A tensile tester's load cell plugs into a small socket on the moving crosshead. Design its holder, fixed to the crosshead's flat underside.

Take the socket's axis as datum. It lies 10 mm below the crosshead; the plug comes from the left. The socket has an M8 x 1 thread, 13 mm long, that points left from its shoulder. A panel nut 2.5 mm thick and 10 mm across flats goes on it, and the plug needs 7.5 mm of free thread beyond the nut. To the right of the shoulder, a moulded elbow 10.5 mm deep turns the lead backwards; a column stands 12 mm from the shoulder.

The crosshead has two M4 threads, 9 mm deep, 5 mm to the left of the shoulder and 16 and 28 mm behind the axis.

Only the hand that screws up the plug loads it. 150 a year.

The socket's thread decides the wall: 13 - 2.5 - 7.5 = 3 mm. A thicker wall would take thread that the plug needs.

So the holder is a 3 mm upright wall, 18 x 18 mm, with an 8.2 mm hole, and an ear behind it for the two M4 screws. The ear is 4 mm thick and 10 mm wide, enough for the screw heads. Its full width starts 11.5 mm behind the socket's axis, so there is room to turn the nut and the plug's ring. Both wall and ear touch the crosshead, and the screws go in from below, where a key can reach them.

Nothing stands to the right of the wall, which leaves that side to the elbow.

I mill it from 6061 aluminium, lying on its side, so that one set-up cuts the whole profile with its 3.5 mm inner radius. It is tumbled, as hands come close when plugging in, and powder coated, with the hole and both faces of the wall masked: 0.08 mm of coat on each face would take 0.16 mm of the thread that the plug needs.

The model, in CadQuery:

```python
"""Socket block. Carries the load cell's socket under the crosshead.

The origin is the tester's: on its load axis, at the floor. The socket's axis meets its shoulder at SOCKET_AT; left is -x, behind is +y.
"""

import cadquery as cq

CLEAR = {3: 3.4, 4: 4.5, 5: 5.5, 6: 6.6, 8: 9, 10: 11, 12: 13.5}
CROSS_Z = 1210
SOCKET_AT = (198, -48, CROSS_Z - 10)
SOCKET_BORE = 8.2
SOCKET_WALL = 3

SOCKET_HOLES = [(SOCKET_AT[0] - 5, SOCKET_AT[1] + y) for y in (16, 28)]

x, y, z = SOCKET_AT
edge = [(y - 10, CROSS_Z), (y - 10, z - 8), (y + 8, z - 8), (y + 8, CROSS_Z - 4), (y + 34, CROSS_Z - 4), (y + 34, CROSS_Z)]
part = (
    cq.Workplane("YZ", origin=(x - 10, 0, 0))
    .polyline(edge)
    .close()
    .extrude(10)
    .edges("|X and <Z")
    .fillet(2)
    .edges(cq.selectors.NearestToPointSelector((x - 5, y + 8, CROSS_Z - 4)))
    .fillet(3.5)
)

pocket = cq.Workplane("XY", origin=(x - 10, y - 10, z - 8)).box(
    10 - SOCKET_WALL, 21.5, CROSS_Z - (z - 8), centered=False
)
bore = cq.Workplane("YZ", origin=(x - SOCKET_WALL, y, z)).circle(SOCKET_BORE / 2).extrude(SOCKET_WALL)
screws = (
    cq.Workplane("XY", origin=(0, 0, CROSS_Z - 4))
    .pushPoints(SOCKET_HOLES)
    .circle(CLEAR[4] / 2)
    .extrude(4)
)

result = part.cut(pocket).cut(bore).cut(screws)
```
